A machine cabinet on castors stands on four corner legs.
- Each leg fills the 690 mm between a 100 x 100 mm castor plate and a 100 x 100 mm table pad.
- Rails 50 mm square meet it on two adjoining faces, flush with its top and its foot.
- A side panel is held by M5 screws in the face towards the next leg across the depth: on the centreline, at mid-height and 220 mm above and below it.
- On an uneven floor one leg carries 1.5 kN. The castor can bear up to 77 mm inward of the leg's axis in either direction.
- Dry, dusty hall; 80 legs a year.

The rails settle the width: a 50 mm square leg meets them flush on both faces. I use structural tube with a 4 mm wall, sawn to 690 mm. Strength has plenty in hand. The section is 695 mm², so 1.5 kN gives 2 MPa. The offset castor adds at most 1,500 x 77 / 9,500 = 12 MPa in each direction, under 27 MPa in all.

A 4 mm wall gives an M5 screw only five turns of thread, and its inside cannot be reached for a nut. Three 7 mm holes therefore take M5 rivet nuts, at -220, 0 and 220 mm from the middle. They are drilled in a jig through one wall only. Because the pattern is symmetrical about mid-height, the leg can stand either way up, and one drawing serves all four corners. The leg is powder-coated with the welded frame.

The part in OpenSCAD (millimetres):

```openscad
// Leg.

$fn = 96;

TUBE = 50;  // EN 10219 square tube
TUBE_WALL = 4;
TUBE_R = 8;
CASTER_H = 120;
PAD_T = 15;
LEG_H = 690;
LEG_Z = CASTER_H + PAD_T;
FRAME_TOP = LEG_Z + LEG_H;
SILL_Z = LEG_Z + TUBE;
LINTEL_Z = FRAME_TOP - TUBE;
SHEET = 1.5;
FLOOR_T = 1.5;
FLOOR_Z = SILL_Z + FLOOR_T;
CEILING_Z = LINTEL_Z - SHEET;
BAY_Z = (FLOOR_Z + CEILING_Z) / 2;
PANEL_SCREWS = [-220, 0, 220];
RIVET_NUT_D = 7;  // M5
eps = 0.01;

module rounded(w, h, r) {
    offset(r = r)
        square([w - 2 * r, h - 2 * r], center = true);
}

module box_tube(size, length, wall = TUBE_WALL) {
    linear_extrude(height = length, center = true)
        difference() {
            rounded(size, size, TUBE_R);
            rounded(size - 2 * wall, size - 2 * wall, TUBE_R - wall);
        }
}

difference() {
    box_tube(TUBE, LEG_H);

    // for the side panel
    for (v = PANEL_SCREWS)
        translate([TUBE / 2 + eps, 0, BAY_Z - LEG_Z - LEG_H / 2 + v])
            rotate([0, -90, 0])
                cylinder(d = RIVET_NUT_D, h = TUBE_WALL + 2 * eps);
}
```
